Eight cables and an 8 mm air hose, together a bundle of about 21 mm, cross a laser cutting machine under a steel girder to reach the operator's console. On the way they pass over the drive of a chuck, which extends from 174 mm on one side of the machine's centre to 184 mm on the other, and whose highest point is 63 mm below the girder's flat underside. Provide a guard that carries the bundle over this stretch and shields it from dust and spatter; it bears only the lines' weight, and 120 are needed a year.

A closed section carries and shields the bundle in one piece, and stock tube needs only a saw cut and deburring. The lines are drawn over the inner edges of both ends and rest on them, so these edges are rounded with a file before the tube is welded on; a sharp one would cut into cables and hose. I take square steel tube of 40 x 40 x 2 mm: its flat side lies against the girder and can be welded there, and S235 suits that weld.

Inside it is 36 mm square, which leaves 15 mm beside the 21 mm bundle for drawing the lines through one after another. Outside it takes 40 of the 63 mm under the girder, so 23 mm stay free above the drive.

The length is 450 mm, set evenly about the machine's centre. It reaches 51 mm past the drive on one side and 41 mm on the other, so the lines come out clear of it. The tube is coated together with the girder.

CAD program (OpenSCAD, mm):

```openscad
// Portal duct. Shields the console's cables where they cross over the front chuck.
// Drawn standing on one end; the machine's centre is at half its length, z = 225.

$fn = 96;

PORTAL_DUCT_L = 450;
FRAME_SQ = 40;
FRAME_WALL = 2;
eps = 0.01;

module rounded_rectangle(width, height, r) {
    offset(r = r)
        square([width - 2 * r, height - 2 * r], center = true);
}

// Section of rectangular tube, EN 10219.
module hollow(width, height, wall) {
    difference() {
        rounded_rectangle(width, height, 2 * wall);
        rounded_rectangle(width - 2 * wall, height - 2 * wall, wall);
    }
}

length = PORTAL_DUCT_L;
wall = FRAME_WALL;

linear_extrude(height = length)
    hollow(FRAME_SQ, FRAME_SQ, wall);
```
